A rope linking a stepper's two pedals runs round a pulley that lies flat, 100 mm in diameter and 16 mm wide. This part holds the pulley on a vertical M8 bolt; the hub stack between its supports is 19.7 mm high. It joins the pulley permanently to a steel block 20 mm square and 10 mm long, whose rear face is 52 mm in front of the pulley's axis. Both ends of the 6 mm rope leave forward and press the pulley towards the block with up to 6.5 kN. The rope can go slack and must then stay in its groove. A frame beam passes 32.5 mm above the pulley's mid-plane at the bolt, and curves down to 29.5 mm just behind the rim. One per machine, 30,000 a year.

The load runs straight from bolt to block, so two flat cheeks can carry it in compression. I fold them from one strip of 3 mm mild steel in a progressive die, with 20 mm between them. That suits both the square block and the hub stack, whose last 0.3 mm closes as the bolt is tightened.

The fold goes behind the pulley, 1.5 mm from its rim. There it does a second job: a 6 mm rope can't climb out through that gap.

The cheeks are 24 mm wide at the 8.5 mm bolt holes and narrow to 12 mm where they lap the block by 8 mm. This leaves 4 mm of the block bare on each side for a fillet weld. The narrow section carries 3.25 kN over 12 × 3 mm, or 90 MPa, well inside the 235 MPa of the steel. Zinc plating follows the welding.

The model, in CadQuery:

```python
"""Pulley fork. z points to the machine's rear, from the fold's outside, and the vertical bolt lies along y here.

pulley_y, head_ys and fork_y are places along the machine, counted rearward; z = 0 lies at fork_y.
"""

import cadquery as cq

sheet, bend_r = 3, 3
bolt_hole = 8.5
head_ys = (56, 66)
pulley_y = 118
pulley_d = 100
fork_gap = 20
fork_tip = 12
fork_lap = 8
keeper_gap = 1.5
ear_r = 12
fork_y = pulley_y + pulley_d / 2 + keeper_gap + sheet  # the fork closes behind the rim, and keeps a slack rope in the groove


def channel(gap, cheek, holes):
    """Sheet folded to a U along x, its web's outside on z = 0; cheek is the side outline in (x, z)."""
    inside = (
        cq.Workplane("XY", origin=(0, 0, -sheet - 200))
        .box(100, gap, 200, centered=(True, True, False))
        .edges("|X and >Z")
        .fillet(bend_r)
    )
    bolts = cq.Workplane("XZ").pushPoints(holes).circle(bolt_hole / 2).extrude(gap, both=True)
    return (
        cq.Workplane("XZ")
        .polyline(cheek)
        .close()
        .extrude(gap / 2 + sheet, both=True)
        .edges("|X and >Z")
        .fillet(bend_r + sheet)
        .cut(inside)
        .cut(bolts)
    )


def fork_cheek():
    """It narrows where it laps the steel block, which reaches from head_ys[0] to head_ys[1]."""
    end = head_ys[1] - fork_lap - fork_y
    edge = [(ear_r, 0), (ear_r, end + 3 * fork_lap), (fork_tip / 2, end + fork_lap), (fork_tip / 2, end)]
    return edge + [(-x, z) for x, z in edge[::-1]]


cheek = fork_cheek()

result = channel(fork_gap, cheek, [(0, pulley_y - fork_y)])
```
